A splash screen parts the load station of a wafer grinder from its turning wheels, and at each end it needs an upright that carries it and closes the gap beside the round table. Radii are from the table's axis and heights from the pan's floor: the 3 mm screen runs outward at 30° to the machine's cross direction, has its wheel-side face in line with the axis and the uprights against that face, starts 187.5 mm up, and has clearance holes for M5 x 8 screws at radius 510 mm, 208.5, 418.5 and 628.5 mm up; the table turns with a radius of 380 mm, the stainless liner's wall stands 457 mm to the side of the axis, and a canopy begins at 648.5 mm. Screen and canopy weigh about 13 kg, and up to 12 l/min of dirty water must still run along the pan to the drain; 60 uprights a year are called for.

Carrying the screen and closing the gap lie in one plane, so a single flat plate does both. The upright part is 26 mm wide and 643.5 mm high, ending 5 mm below the canopy. A wing reaches inward to 384 mm, 4 mm from the turning table, and its top laps the screen's lower edge by 10 mm, so no straight gap is left there.

The wing starts 12 mm above the pan. Even if all 12 l/min went under one wing, the water would need only 200,000 / (12 x 114) = 150 mm/s.

Thickness comes from the threads: in 6.35 mm the M5 x 8 screws hold over 8 - 3 = 5 mm, or six turns, where 3 mm sheet would give under four. The outer edge is cut square. Against the liner it touches along one corner and leaves a 30° vee for the weld. The plate has no bends, so turned over it fits the other end. 304 withstands the spray, welds to pan and liner, and is passivated afterwards.

The part in CadQuery (millimetres):

```python
"""Screen post, lying flat: x is the radius from the table's axis, y the height above the ground, with the pan's floor at y = 926.52."""

import math
import cadquery as cq

LEAF = 1.52
PLATE_6 = 6.35
TABLE_D = 760
WIPER_Z = 1114
SCREEN_ANGLES = (210, 330)
SCREEN_POST_R = 510
SCREEN_POST_W = 24
SCREEN_SCREWS_Z = (1135, 1345, 1555)
CANOPY_Z = 1575
TABLE_GAP = 4
MOAT_GAP = 12
PAN_Z = 925
PAN_HALF = 460

floor, inner, rim = PAN_Z + LEAF, SCREEN_POST_R - SCREEN_POST_W / 2, TABLE_D / 2 + TABLE_GAP
wall = (PAN_HALF - 2 * LEAF - PLATE_6 / 2) / math.cos(math.radians(SCREEN_ANGLES[1]))

# its wing closes the moat between table and liner, and lets the water pass under it
post = (
    cq.Workplane("XY")
    .polyline([
        (inner, floor),
        (wall, floor),
        (wall, CANOPY_Z - 5),
        (inner, CANOPY_Z - 5),
        (inner, WIPER_Z + 10),
        (rim, WIPER_Z + 10),
        (rim, floor + MOAT_GAP),
        (inner, floor + MOAT_GAP),
    ])
    .close()
    .extrude(PLATE_6 / 2, both=True)
    .faces(">Z")
    .workplane(origin=(0, 0, 0))
    .pushPoints([(SCREEN_POST_R, z) for z in SCREEN_SCREWS_Z])
    .hole(5)
)

result = post
```
